Two of these seal a floating ball in a chemical valve, so 10,000 are needed a year.

- Ball: 39.5 mm radius, PVC, turned a quarter turn about 20 times a day. All distances are from its centre, along the pipe.
- Pocket: 64 mm across at its mouth and 63.8 mm at its floor, which lies at 33.5 mm. The mouth is at 24 or 25 mm.
- An O-ring in the pocket's floor, between 53.6 and 60.4 mm diameter, stands 0.5 mm proud and pushes the seat toward the ball.
- The waterway is 50 mm and must stay clear.
- Worst load: 10 bar on the shut ball, which rests on the downstream seat.
- Water, dilute acids and alkalis at 20 °C; low friction matters, since springs must close the valve.

Low friction and chemical resistance together point to PTFE. A plain ring suits turning from tube, with no mould to pay for and no draft on the sealing face.

The seat is 50 mm inside and 63.6 mm outside, so it slides in its pocket and the O-ring behind can follow wear. Its back is flat, to cover the O-ring and bear on the pocket's floor.

The front is cut to the ball's own 39.5 mm radius, so contact is a band and not a line. The band runs from 50 to 61 mm diameter. At 10 bar the ball pushes with 1 MPa x π/4 x 61² = 2.9 kN. Over the band's projected 970 mm² that is 3 MPa, modest for PTFE held in a pocket. At the bore 2.9 mm of material remains behind the ball.

CAD program (CadQuery, mm):

```python
"""Seat."""

import cadquery as cq

BORE_R = 25
BALL_R = 39.5
SEAT_R, SEAT_FRONT, SEAT_BACK = 32, 24, 33.5

seat = (
    cq.Workplane("XY", origin=(0, 0, SEAT_FRONT + 1))
    .circle(SEAT_R - 0.2)
    .circle(BORE_R)
    .extrude(SEAT_BACK - SEAT_FRONT - 1)
    .cut(cq.Workplane("XY").sphere(BALL_R))
)

result = seat
```
